This fixed housing of a pneumatic slide guides a 28 mm piston through 80 mm. Positions are (u, v) from the centre line. At the rear, an 80 × 80 mm base plate brings M6 screws at (±20, ±11), 4 mm dowels at (±21, 0), retract air at (0, −22) and tool air from 10 mm chambers at (±10, ±29); the moving plate stops 144 mm ahead of that face. The front takes a 30 mm gland, shouldered 26.9 mm deep under a 32 mm circlip; two 22 × 32 mm ball bushes and a 2.5 mm greased spacer at both (−25.5, 22.5) and (25.5, −22.5), kept in by M5 screws at (−21, 8.6) and (21, −8.6); and 9 mm tube seals behind M12 × 1 glands at (±8.5, ±29). Switches need 5.8 mm slots on top at u = −24.5 and −32.5, T-nuts 12 mm mouths at mid-height, and an M5 throttle and a 43.6 × 11.1 mm type label sit on top. Expect 8 bar and 670 N per bush; 600 a year.

Most of what this housing needs runs straight through it, so I extrude the section in 6063. At 142.5 mm each, 600 bodies use 86 m a year, enough for a die. The die forms the T-slots, switch slots, tube voids and a 4 mm return passage under the bore. Two corner voids take the guides; the other two even out the walls.

The saw and mill follow. The length of 142.5 mm leaves 1.5 mm before the moving plate. The cylinder is honed to 28 H8, anodised and polished to Ra 0.4 for the lips. Bush seats are 66.8 mm deep, H7, placed within 0.02 mm so the rods run parallel. The upper seat leaves 1.5 mm of wall under the switch slot.

The gland's mouth is opened to 32 mm for the first 8 mm, so its O-ring passes the circlip groove unhurt. A 3 mm wide groove, milled from inside the bore, opens both retract passages round the gland's nose. At the rear a 30° cone leads the piston's lips in.

The part in CadQuery (millimetres):

```python
"""Body."""

import math
import cadquery as cq

SIDE = 80
HALF = SIDE / 2
STROKE = 80
PLATE_T = 15.5  # base plate and face plate
BODY_L = 142.5
BODY_FRONT = PLATE_T + BODY_L
LEAD = 0.4  # lead-in of holes and shaft ends
PORT_LEAD = 0.2  # lead-in of an air port, which keeps its sealing face
PITCH = {3: 0.5, 4: 0.7, 5: 0.8, 6: 1, 8: 1.25, 12: 1}  # ISO metric coarse; M12 is fine
DRILL_POINT = 59  # half the angle of a drill's point


def core(thread):
    """The tap drill of a thread."""
    return math.ceil(round((thread - PITCH[thread]) * 10, 3)) / 10


def four(u, v):
    return [(-u, v), (u, v), (u, -v), (-u, -v)]


def opposite(u, v):
    return [(u, v), (-u, -v)]


SCREW_M, SCREWS = 6, four(20, 11)
BASE_SCREW_THREAD, BASE_SCREW_DRILL = 13, 16  # in the body
DOWELS = opposite(21, 0)
DOWEL_DRILL = 9
DOWEL_PRESS_D = 3.97
PROFILE_R = 0.4
T_MOUTH, T_LIP, T_WIDTH, T_HEIGHT = 12, 4.5, 21, 7
SENSOR_SLOTS = (-24.5, -32.5)
SENSOR_MOUTH, SENSOR_W, SENSOR_LIP, SENSOR_DEPTH, SENSOR_R = 5.8, 6.4, 1.2, 5, 1  # undercut slots for magnetic switches
CORNER_VOID = 16
TUBE_VOID = 7.5
RETURN_VOID = 4
LABEL_Y, LABEL_L, LABEL_W, LABEL_DEPTH = 70.5, 44, 11.5, 0.5  # recess in the body's top
PORT_M, PORT_THREAD, PORT_DRILL = 5, 6.5, 8  # M5 air ports, ISO 16030
SMALL_M = 4
RETURN_V = 22  # retract passages above and below the bore
FEED_DEPTH = 34  # the upper one is drilled from the front
VALVE_Y, VALVE_DRILL = 137, 17.5  # the retract throttle on the body
CRESCENT_D, CRESCENT_W, CRESCENT_DEPTH, CRESCENT_OFF = 25, 3, 33, 9  # milled from the bore into both passages
TUBE_V = 29
TUBES = four(8.5, TUBE_V)  # the four tool passages
BORE = 28
MOUTH_D, MOUTH_DEPTH, MOUTH_ANGLE = 28.6, 3.7, 30  # the bore's rear end is eased, and a cone leads the piston's lips in
PISTON_L = 26
BUMPER_PROUD = 1.3  # how far the piston's bumper stands out, and all that it can give; less than the 1.5 before the moving plate, which so never meets the body
PISTON_Y = PLATE_T + BUMPER_PROUD
GLAND_Y = PISTON_Y + PISTON_L + BUMPER_PROUD + STROKE  # its nose ends the stroke
GLAND_SEAT_D = 30
NOSE_L = 7
CIRCLIP_D, CIRCLIP_T, CIRCLIP_GROOVE_D, CIRCLIP_GROOVE_W, CIRCLIP_EDGE = 32, 1.2, 33.7, 1.3, 2.6  # DIN 472 32 x 1.2
COVER_T = 4
GLAND_END_ROOM = 0.2  # behind the gland's shoulder; the air holds the gland forward against the circlip
GLAND_SEAT_DEPTH = BODY_FRONT - GLAND_Y - NOSE_L + GLAND_END_ROOM
GLAND_MOUTH_DEPTH = CIRCLIP_EDGE + CIRCLIP_T + COVER_T + GLAND_END_ROOM  # wider than the seat, so the gland's O-ring passes the groove unhurt
GUIDE_U, GUIDE_V = 25.5, 22.5
GUIDES = opposite(-GUIDE_U, GUIDE_V)  # the first lies under the sensor slots and carries the magnet
BUSH_OD = 22
BUSH_L = 32
SPACER_L = 2.5
BUSH_END_ROOM = 0.3
BUSH_SEAT_DEPTH = BUSH_END_ROOM + 2 * BUSH_L + SPACER_L
BUSH_Y = BODY_FRONT - BUSH_SEAT_DEPTH
BUSH_SCREW_M = 5
BUSH_SCREW_THREAD = 9.5
BUSH_SCREW_DRILL = 12
BUSH_SCREW_R, BUSH_SCREW_ANGLE = 14.6, 18  # from the rod, and from upright
BUSH_SCREWS = opposite(BUSH_SCREW_R * math.sin(math.radians(BUSH_SCREW_ANGLE)) - GUIDE_U, GUIDE_V - BUSH_SCREW_R * math.cos(math.radians(BUSH_SCREW_ANGLE)))
GREASE_Y = BUSH_Y + BUSH_L + SPACER_L / 2 - PLATE_T  # grease port over the spacer, on the body
GREASE_V, GREASE_DEPTH = 20, 7
SMALL_LEAD = 0.3
NUT_M = 12
NUT_SUNK = 0.1
TUBE_SEAL_OD = 9
TUBE_SEAL_GROOVE_W = 3.2
TUBE_GUIDE_L = 3
TUBE_GLAND_L = 7.4
TUBE_GLAND_THREAD = 6
TUBE_GLAND_DEPTH = TUBE_GLAND_L + NUT_SUNK
TUBE_SEAT_DEPTH = TUBE_GLAND_DEPTH + TUBE_SEAL_GROOVE_W + TUBE_GUIDE_L
REAR = (0, -1, 0)
FRONT = (0, 1, 0)
TOP = (0, 0, 1)
LEFT = (-1, 0, 0)
RIGHT = (1, 0, 0)


def across(places, y):
    """Places of the section, as points in the plane at y."""
    return [(u, y, v) for u, v in places]


def on(face, points, cutter):
    """Copies of a cutter at points on a face, with z pointing out of it."""
    return cq.Workplane().newObject(
        [cutter.val().moved(cq.Plane(point, None, face).location) for point in points]
    )


def hole(*steps, lead=LEAD, point=0):
    """A hole down from z = 0 in steps of (diameter, depth), with a lead-in, and a flat floor or a point of that half angle."""
    outline, top = [(0, 0), (steps[0][0] / 2 + lead, 0)] if lead else [(0, 0)], -lead
    for d, depth in steps:
        outline += [(d / 2, top), (d / 2, -depth)]
        top = -depth
    tip = steps[-1][0] / 2 / math.tan(math.radians(point)) if point else 0
    outline.append((0, top - tip))
    return cq.Workplane("XZ").polyline(outline).close().revolve(360, (0, 0, 0), (0, 1, 0))


def tapped(thread, length, depth, lead=LEAD):
    """A thread of that length in a drilled hole of that depth."""
    return hole((thread, length), (core(thread), depth), lead=lead, point=DRILL_POINT)


def eased_mouth(d, depth):
    """A wider mouth of a bore, and the cone that leads a seal on from it."""
    return hole((d, depth), lead=SMALL_LEAD, point=MOUTH_ANGLE)


def nut_seat(length, depth):
    """The thread of a tube gland, and the flat floor that its nose stops on."""
    return hole((NUT_M, length), (core(NUT_M), depth), lead=PORT_LEAD)


# T-slots
t_mouths = cq.Workplane("XZ").pushPoints(opposite(HALF, 0)).rect(2 * T_LIP, T_MOUTH).extrude(-BODY_L)
t_rooms = (
    cq.Workplane("XZ")
    .pushPoints(opposite(HALF - T_LIP - T_HEIGHT / 2, 0))
    .rect(T_HEIGHT, T_WIDTH)
    .extrude(-BODY_L)
)

# mouths of the sensor slots
sensor_mouths = (
    cq.Workplane("XZ")
    .pushPoints([(u, HALF) for u in SENSOR_SLOTS])
    .rect(SENSOR_MOUTH, SENSOR_DEPTH)
    .extrude(-BODY_L)
)
sensor_rooms = (
    cq.Workplane("XZ")
    .pushPoints([(u, HALF - (SENSOR_LIP + SENSOR_DEPTH) / 2) for u in SENSOR_SLOTS])
    .rect(SENSOR_W, SENSOR_DEPTH - SENSOR_LIP)
    .extrude(-BODY_L)
    .edges("|Y")
    .fillet(SENSOR_R)
)

voids = (
    cq.Workplane("XZ")
    .circle(BORE / 2)
    .pushPoints(four(GUIDE_U, GUIDE_V))  # two take the guide rods, two even out the walls
    .circle(CORNER_VOID / 2)
    .pushPoints(TUBES)
    .circle(TUBE_VOID / 2)
    .pushPoints([(0, -RETURN_V)])
    .circle(RETURN_VOID / 2)
    .extrude(-BODY_L)
)

# the extruded section, but with the cylinder at its finished bore, which the die leaves at 25.5
body = (
    cq.Workplane("XZ")
    .rect(SIDE, SIDE)
    .extrude(-BODY_L)
    .cut(t_mouths)
    .cut(t_rooms)
    .cut(sensor_mouths)
    .edges("|Y")
    .filter(lambda e: not HALF - SENSOR_DEPTH < e.Center().z < HALF - SENSOR_LIP)
    .fillet(PROFILE_R)
    .cut(sensor_rooms)
    .cut(voids)
)

# rear face: screws, dowels and the piston's lead-in
body = (
    body.cut(on(REAR, across(SCREWS, 0), tapped(SCREW_M, BASE_SCREW_THREAD, BASE_SCREW_DRILL)))
    .cut(on(REAR, across(DOWELS, 0), hole((DOWEL_PRESS_D, DOWEL_DRILL), point=DRILL_POINT)))
    .cut(on(REAR, [(0, 0, 0)], eased_mouth(MOUTH_D, MOUTH_DEPTH)))
)

# front face: seats of the gland, the ball bushes and the tube seals
body = (
    body.cut(on(FRONT, [(0, BODY_L, 0)], hole((GLAND_SEAT_D, GLAND_SEAT_DEPTH), lead=0)))
    .cut(on(FRONT, [(0, BODY_L, 0)], eased_mouth(CIRCLIP_D, GLAND_MOUTH_DEPTH)))
    .cut(on(FRONT, [(0, BODY_L - CIRCLIP_EDGE, 0)], hole((CIRCLIP_GROOVE_D, CIRCLIP_GROOVE_W), lead=0)))
    .cut(on(FRONT, across(GUIDES, BODY_L), hole((BUSH_OD, BUSH_SEAT_DEPTH))))
    .cut(on(FRONT, across(BUSH_SCREWS, BODY_L), tapped(BUSH_SCREW_M, BUSH_SCREW_THREAD, BUSH_SCREW_DRILL, PORT_LEAD)))
    .cut(on(FRONT, across(TUBES, BODY_L), nut_seat(TUBE_GLAND_THREAD, TUBE_GLAND_DEPTH)))
    .cut(on(FRONT, across(TUBES, BODY_L), hole((TUBE_SEAL_OD, TUBE_SEAT_DEPTH), lead=0)))
    # the cone that leads the seal's lip in
    .cut(on(FRONT, across(TUBES, BODY_L), hole((TUBE_SEAL_OD + 2 * LEAD, TUBE_GLAND_DEPTH), lead=0, point=MOUTH_ANGLE)))
)

# retract air: throttle port, upper and lower passage, and the crescents that open them into the bore
crescent_y = BODY_L - CRESCENT_DEPTH + CRESCENT_W
body = (
    body.cut(on(TOP, [(0, VALVE_Y, HALF)], tapped(PORT_M, PORT_THREAD, PORT_DRILL, PORT_LEAD)))
    .cut(on(TOP, [(0, VALVE_Y, HALF)], hole((core(SMALL_M), VALVE_DRILL), lead=0, point=DRILL_POINT)))
    .cut(on(FRONT, [(0, BODY_L, RETURN_V)], tapped(PORT_M, PORT_THREAD, FEED_DEPTH, PORT_LEAD)))
    .cut(on(FRONT, [(0, BODY_L, -RETURN_V)], tapped(PORT_M, PORT_THREAD, PORT_DRILL, PORT_LEAD)))
    # a ring groove ends the running bore
    .cut(on(FRONT, [(0, crescent_y, 0)], hole((GLAND_SEAT_D, CRESCENT_W), lead=0)))
    .cut(on(FRONT, across(opposite(0, CRESCENT_OFF), crescent_y), hole((CRESCENT_D, CRESCENT_W), lead=0)))
)

# grease ports of the ball bushes
for face, way in ((RIGHT, 1), (LEFT, -1)):
    body = body.cut(on(face, [(way * HALF, GREASE_Y, -way * GREASE_V)], hole((SMALL_M, GREASE_DEPTH))))

# recess for the type label
label = (
    cq.Workplane("XY", origin=(0, LABEL_Y, HALF))
    .slot2D(LABEL_L, LABEL_W, 90)
    .extrude(-LABEL_DEPTH)
)

result = body.cut(label)
```
